A stand for the satellite antenna on a drone's rear deck.

- Below: a round, flat seat, 40 across, with a 12 mm hole in its middle for the lead.
- Above: the antenna, 70 across and 50 g, with two M3 threads 7 deep, 24 apart. Its underside must be at least 10 above the seat.
- Two M3 cap screws come up through the seat; their heads bear 6 below it.
- The antenna holds a compass, so nothing magnetic may be used.
- Sun and salt air; loads are slight, 2 N at 4 g.
- One per aircraft, 60 a year.

Load hardly matters here; the compass, the lead and the screws decide. Aluminium is not magnetic, does not creep under the screws, and is quickly turned from bar at 60 a year. It is 6061-T6, black anodised against salt air.

The post is a plain ring, 38 mm outside, so it stands within the 40 mm seat. Its 12 mm bore continues the hole for the lead.

The height comes from a standard M3 × 25 screw. With 6 mm below the seat and a 14 mm post, 5 mm is left for the antenna's 7 mm threads: a fair grip that cannot bottom. It also keeps the antenna above its 10 mm minimum. Both screws end inside the antenna, close to the compass, so they must be titanium: plain steel is magnetic, and cold-formed stainless can be slightly so.

Two 3.4 mm holes, 24 mm apart, are drilled in a jig. They leave 4.3 mm of metal to the bore and 5.3 mm to the outside. The top edge has a 0.5 mm chamfer.

CAD program (CadQuery, mm):

```python
"""Antenna post."""

import cadquery as cq

GNSS_POST = 14
GNSS_POST_D = (38, 12)
GNSS_SCREW = 12

d, bore = GNSS_POST_D
post = (
    cq.Workplane("XY")
    .circle(d / 2)
    .extrude(GNSS_POST)
    .faces(">Z")
    .edges()
    .chamfer(0.5)
    .faces(">Z")
    .workplane()
    .hole(bore)
    .faces(">Z")
    .workplane(origin=(0, 0, GNSS_POST))
    .pushPoints([(side * GNSS_SCREW, 0) for side in (1, -1)])
    .hole(3.4)
)

result = post
```
